Once a litre of sterile medium has been filtered into its polystyrene bottle, this part closes the bottle for storage. All depths are from the bottle's rim: a Ø45 × 4 mm (GL45) thread runs from 3.5 to 16 mm, the mouth is bored smooth to Ø39 for 15 mm with a 0.3 mm chamfer, the rim is Ø42 outside, and a Ø48 ring on the neck begins at 25.5 mm. It must seal at no more than 2 N·m from a wet glove, touch the liquid without glue or metal, and withstand gamma sterilising and 4 to 50 °C; 300,000 a year.

The smooth mouth allows a seal without a liner. A thin plug, 0.9 mm at its root, reaches 4.5 mm into the neck and carries a Ø39.4 bead, 0.2 mm a side larger than the bore. Its tip is Ø38.6, so it enters freely before the bead starts to squeeze. HDPE is soft enough to follow the bore, and the bead can be stripped off the mould's core.

The rim then stops on the ceiling, which gives the hand a clear end. The skirt ends 23.6 mm below the rim, 1.9 mm short of the neck ring, so the ring can never hold the cap up.

The thread runs right up to the ceiling, so the core unscrews with nothing behind it. Ninety fine ribs along the draw give a wet glove its grip on a Ø51 cap. The gate is in the middle of the top, in a shallow dimple.

The part in build123d (millimetres):

```python
"""Cap, from the skirt's edge up; the brief's depths run down from the bottle's rim, which lies at CAP_DEPTH."""

from build123d import *

ROOT = 0.6
THREAD_R, PITCH, TURNS = 45 / 2, 4, 2.5
THREAD_START = 3.5
NUT_END = THREAD_START + TURNS * PITCH
LEAD_IN_R = 23
MOUTH_R, MOUTH_EDGE = 19.5, 0.3  # a smooth bore for the cap's plug, sized after blowing
DIMPLE_R, DIMPLE_H, PIP_R = 3.5, 0.3, 1.2  # the gate's dimple, and the pip in it
CAP_R, CAP_H, CAP_BODY_R, CAP_BAND_H, CAP_CROWN_H, CAP_RIBS, CAP_RIB_R = 25.5, 26, 24.8, 4, 2.5, 90, 0.6
CAP_DEPTH = 23.6  # the bottle's rim stops on the ceiling
SEAL_H, SEAL_T, SEAL_SQUEEZE = 4.5, 0.9, 0.2  # a thin plug whose bead is wider than the mouth by the squeeze, a side
SEAL_BEAD, SEAL_LAND = 3, 0.5  # the bead's depth in the mouth and its width


def section(*points):
    """A closed outline of (radius, height) points, to revolve; a third number rounds that corner."""
    with BuildSketch(Plane.XZ) as sketch:
        Polygon(*[point[:2] for point in points], align=None)
        for r, z, corner in (point for point in points if len(point) > 2):
            fillet(sketch.vertices().sort_by_distance((r, z))[0], corner)
    return sketch.sketch


def gate_mark(face_z, top_z):
    """The (radius, height) points of a dimple in a top face, with the gate's pip in it."""
    return [(DIMPLE_R, face_z), (PIP_R + 0.2, face_z - DIMPLE_H), (PIP_R, top_z), (0, top_z)]


thread_z, tip, bead = CAP_DEPTH - NUT_END, CAP_DEPTH - SEAL_H, CAP_DEPTH - SEAL_BEAD
with BuildPart() as cap:
    revolve(section(
        (0, CAP_DEPTH), (MOUTH_R - SEAL_T, CAP_DEPTH, ROOT), (MOUTH_R - SEAL_T + SEAL_SQUEEZE, tip), (MOUTH_R - SEAL_SQUEEZE, tip),
        (MOUTH_R + SEAL_SQUEEZE, bead - SEAL_LAND), (MOUTH_R + SEAL_SQUEEZE, bead), (MOUTH_R, CAP_DEPTH - 1), (MOUTH_R, CAP_DEPTH, MOUTH_EDGE),
        (THREAD_R, CAP_DEPTH), (THREAD_R, thread_z), (LEAD_IN_R, thread_z - 0.5),
        (LEAD_IN_R + 0.2, 0), (CAP_R, 0), (CAP_R - 0.05, CAP_BAND_H), (CAP_BODY_R, CAP_BAND_H), (CAP_BODY_R - 0.2, CAP_H, 1.2), *gate_mark(CAP_H, CAP_H)), Axis.Z)
    with Locations((0, 0, CAP_BAND_H)), PolarLocations(CAP_BODY_R - 0.1, CAP_RIBS):
        Cone(CAP_RIB_R + 0.1, CAP_RIB_R - 0.1, CAP_H - CAP_CROWN_H - CAP_BAND_H, align=(Align.CENTER, Align.CENTER, Align.MIN))

result = cap.part
```
